Fingers turn this knob to focus a bench microscope. One sits on each end of a cross shaft, and either hand may use it.

Requirements:
- The steel shaft ends in a seat 8.05 mm in diameter and 7.7 mm long, behind which is a 10.5 mm shoulder. The knob stays on for good.
- One turn of the shaft moves the head 20 mm. The user must be able to set the height to a few tenths of a millimetre.
- Normal torque is up to 0.1 N m. A trainee may force 1 N m against the end stop, and the knob must not slip.
- A turning housing passes 33 mm from the shaft's axis. The guide block's side is 19.5 mm inboard of the shoulder.
- Skin contact, dry rooms.
- 800 a year are needed.

Fine setting calls for a large rim. At 36 mm diameter, 1 mm of finger movement shifts the head 20/(π x 36) = 0.18 mm, and 0.1 N m takes 5.6 N at the rim. The knob still clears the housing by 15 mm.

It is turned from aluminium 6061-T6, which is light and stands handling in dry rooms without a coating.

The 8.00 mm bore is pressed onto the 8.05 mm seat, with no screw or key. Even at a contact pressure of 50 MPa and a friction of 0.1 the joint holds 50 x π x 8 x 7.2 x 0.1 x 4 = 3600 N mm, over three times the forced torque. A 0.3 mm chamfer leads the bore onto the shaft.

The knob is 8 mm thick, with 118 straight flutes cut right across for grip. Its outer face is sunk 0.3 mm inside a narrow rim, so it lies flush with the shaft's end.

The part in CadQuery (millimetres):

```python
"""Knob."""

from math import radians, tan
import cadquery as cq

KNOB_D = 36
KNOB_T = 8
KNOB_BORE = 8
KNOB_RIM = 1.6
KNOB_DISH = 0.3
FLUTES = 118
FLUTE_DEPTH = 0.68
FLUTE_FLANK = 25


def knurl(d, z0, z1, count, depth):
    """What the straight flutes of a grip take from a band of diameter d."""
    root, mouth = depth / 8, depth / 8 + 1.1 * depth * tan(radians(FLUTE_FLANK))
    flute = (
        cq.Workplane("XY", origin=(0, 0, z0))
        .polyline([(0, root), (0, -root), (1.1 * depth, -mouth), (1.1 * depth, mouth)])
        .close()
        .extrude(z1 - z0)
        .val()
    )
    return (
        cq.Workplane("XY")
        .polarArray(d / 2 - depth, 0, 360, count)
        .eachpoint(lambda loc: flute.moved(loc))
    )


def knob_blank():
    return (
        cq.Workplane("XY")
        .circle(KNOB_D / 2)
        .extrude(KNOB_T)
        .faces("<Z or >Z")
        .edges()
        .chamfer(0.7)
        .faces(">Z")
        .workplane()
        .hole(KNOB_BORE)
        .faces("<Z")
        .edges(cq.selectors.RadiusNthSelector(0))
        .chamfer(0.3)
        .faces(">Z")
        .workplane()
        .circle(KNOB_D / 2 - KNOB_RIM)
        .cutBlind(-KNOB_DISH)
    )


result = knob_blank().cut(knurl(KNOB_D, 0, KNOB_T, FLUTES, FLUTE_DEPTH))
```
